Two of these thin discs lie one on the other in each gas valve and part the gas from the mechanism, so 10,000 are needed a year. The datum is the steel land that clamps them: flat from 20 to 21 mm diameter, then falling 0.2 mm to 23 mm. A flat steel face clamps from above, inside a 23.08 mm pilot. A crowned button presses the discs onto a seat crest 6.2 mm across, 0.1 mm above the land. When the button rises 0.5 mm, the discs must follow by their own spring, even with vacuum below and air above. They see dry chlorine, hydrogen and inert gas up to 8.6 bar, and should last a million cycles.

The disc must be its own return spring, so it is a shallow dome. Its free height is 0.55 mm, a little over the 0.5 mm that the button allows. Whether it opens against full vacuum depends on the height after forming and has to be tested.

The material is cold-rolled C-22 strip, for its strength and its resistance to chlorine. Each disc is 0.1 mm thick; bending stress grows with thickness, so two thin discs work at lower stress than one of 0.2 mm.

It is blanked, stretched past yield with the rim held, and restruck. The outside is 23 mm, which leaves 0.04 mm a side in the pilot. The rim is flat over the land and then falls 0.2 mm, so it centres on the slope. A 0.8 mm radius joins dome and rim. Fatigue life is still to be proved.

CAD program (OpenSCAD, mm):

```openscad
// Diaphragm.

$fn = 360;

BEAD_D = 21;
BEAD_FALL = 0.2;
CHAMBER_D = 20;
FOIL_D = 23;
FOIL_T = 0.1;
FOIL_BEND = 0.8;
FREE_DOME = 0.55;  // clamped, the dome rises to 0.6; whether it springs open against full vacuum has to be tested

DOME_STEPS = 24;
BEND_STEPS = 6;

// The diaphragm's underside from axis to edge, raised by z.
function foil_line(z, rise = FREE_DOME) =
    let (
        dome_r = (pow(CHAMBER_D / 2, 2) + pow(rise, 2)) / (2 * rise),
        dome_z = z + rise - dome_r,
        // the bend rolls on the outside of the dome and on the flat land
        bend_z = z + FOIL_BEND,
        bend_x = sqrt(pow(dome_r + FOIL_BEND, 2) - pow(bend_z - dome_z, 2)),
        slope = atan2(bend_x, bend_z - dome_z)
    )
    concat(
        [for (i = [0 : DOME_STEPS])
            let (a = slope * i / DOME_STEPS)
            [dome_r * sin(a), dome_z + dome_r * cos(a)]],
        [for (i = [1 : BEND_STEPS])
            let (a = slope * (1 - i / BEND_STEPS))
            [bend_x - FOIL_BEND * sin(a), bend_z - FOIL_BEND * cos(a)]],
        [[BEAD_D / 2, z], [FOIL_D / 2, z - BEAD_FALL]]
    );

under = foil_line(0);
over = foil_line(FOIL_T);

module diaphragm() {
    rotate_extrude()
        polygon(concat(under, [for (i = [len(over) - 1 : -1 : 0]) over[i]]));
}

diaphragm();
```
